Job: join a still motor casing to the hollow shaft that holds it, inside a turning conveyor roller. All the roller's torque returns this way; design for 2.9 N m in both directions.

Datum is the casing's open end, with inward positive.
- Casing: steel tube, 42 mm bore, 44 mm outside, 1 mm wall.
- Shaft: hexagon 12.04 mm across flats from −5 inward; a circlip sits on it from 8.1 mm.
- Bearing: its inner ring, 19.2 mm outside, ends at −5 and needs backing. Its outer ring turns and must not be touched.
- A turning housing comes up to −2.5 mm, with a 26 mm opening round the shaft.

The casing is closed by this piece last, over a loop of cable, so it must go in from the end. 100,000 pieces a year.

A die-cast zinc plug gives flange, skirt, ribs and boss in one shot, and zinc is stiff enough for a press fit on the hexagon. The socket is cast tapered and broached to 12.00 mm, so the shaft goes in 0.04 mm tight. It runs from −5 to 8 mm, just short of the circlip.

The boss ends in an 18 mm face, which backs the bearing's inner ring alone. A 1.5 mm flange stops on the casing and leaves 1 mm to the turning housing.

The skirt is 42.04 mm across and 12 mm long. Three ball-shaped pockets, 0.8 mm deep, take dents punched into the thin casing. Each then carries 2,900 / (3 × 21) = 46 N. The pockets are hidden once the plug is in, so a notch in the flange's rim shows where they lie. Six 1.5 mm ribs tie boss to skirt without thick metal.

The model, in FreeCAD:

```python
"""Shaft holder. Its flange stops on the casing's end, z = 0; its boss reaches back to the bearings."""

import math

import FreeCAD as App
import Part
from FreeCAD import Vector

STAKE_R, STAKE_DEPTH = 4, 0.8  # the ball of the staking punch
PRESS = 0.04
WALL, RIB, RIBS, DRAFT, EDGE, LEAD_IN, ROOT_R = 2.2, 1.5, 6, 1, 0.5, 1.5, 0.8
MAIN_W = 7
PAIR = 2 * MAIN_W
CASING_D, CASING_BORE, CASING_AT = 44, 42, 19
CASING_STAKES, POCKET_Z, HOLDER_FLANGE = 3, 6, 1.5
DRIVE_HEX = 12
SOCKET_L = 13
BOSS_D = 19
HOLDER_SKIRT = 12


def polar(radius, angle):
    return radius * math.cos(angle), radius * math.sin(angle)


def half_section(*points):
    """A profile of (radius, z) points, to revolve."""
    corners = [Vector(r, 0, z) for r, z in points]
    return Part.Face(Part.makePolygon(corners + corners[:1]))


def hexagon(across, z=0, spin=0):
    radius = across / 2 / math.cos(math.radians(30))
    corners = [Vector(*polar(radius, math.radians(spin + 60 * i)), z) for i in range(6)]
    return Part.Face(Part.makePolygon(corners + corners[:1]))


def stakes(diameter, z, count, angle=0):
    """The centres of one row of stakes."""
    return [Vector(*polar(diameter / 2 + STAKE_R - STAKE_DEPTH, math.radians(angle + 360 * i / count)), z)
            for i in range(count)]


def ribs(inner, outer, z, height):
    """Radial ribs, drafted on all four sides."""
    def outline(inset, level):
        x0, x1, y = inner + inset, outer - inset, RIB / 2 - inset
        return Part.makePolygon([Vector(x0, -y, level), Vector(x1, -y, level), Vector(x1, y, level),
                                 Vector(x0, y, level), Vector(x0, -y, level)])

    inset = height * math.tan(math.radians(2 * DRAFT))
    rib = Part.makeLoft([outline(0, z), outline(inset, z + height)], True, True)
    return [rib.rotated(Vector(0, 0, 0), Vector(0, 0, 1), 360 * i / RIBS) for i in range(RIBS)]


outer, boss, face, web = (CASING_BORE + PRESS) / 2, BOSS_D / 2, PAIR - CASING_AT, HOLDER_FLANGE
holder = half_section(
    (0, face), (boss - EDGE, face), (boss, -web), (CASING_D / 2, -web), (CASING_D / 2, 0), (outer, 0),
    (outer, HOLDER_SKIRT - LEAD_IN), (outer - EDGE, HOLDER_SKIRT), (outer - WALL, HOLDER_SKIRT), (outer - WALL - EDGE, web),
    (boss, web), (boss - EDGE, face + SOCKET_L), (0, face + SOCKET_L),
).revolve(Vector(0, 0, 0), Vector(0, 0, 1), 360)
roots = [e for e in holder.Edges if isinstance(e.Curve, Part.Circle) and abs(e.CenterOfMass.z - web) < 0.1]
holder = holder.makeFillet(ROOT_R, roots)
holder = holder.fuse(ribs(boss - 1.5, outer - WALL / 2, web, face + SOCKET_L - web - EDGE)).removeSplitter()
holder = holder.cut(hexagon(DRIVE_HEX, face).extrude(Vector(0, 0, SOCKET_L)))
for centre in stakes(CASING_BORE, POCKET_Z, CASING_STAKES):
    holder = holder.cut(Part.makeSphere(STAKE_R, centre))
for centre in stakes(CASING_D, -web, 1):  # this notch shows the staking press where the pockets lie
    holder = holder.cut(Part.makeCylinder(STAKE_R, web, centre))

result = holder
Part.show(result)
```
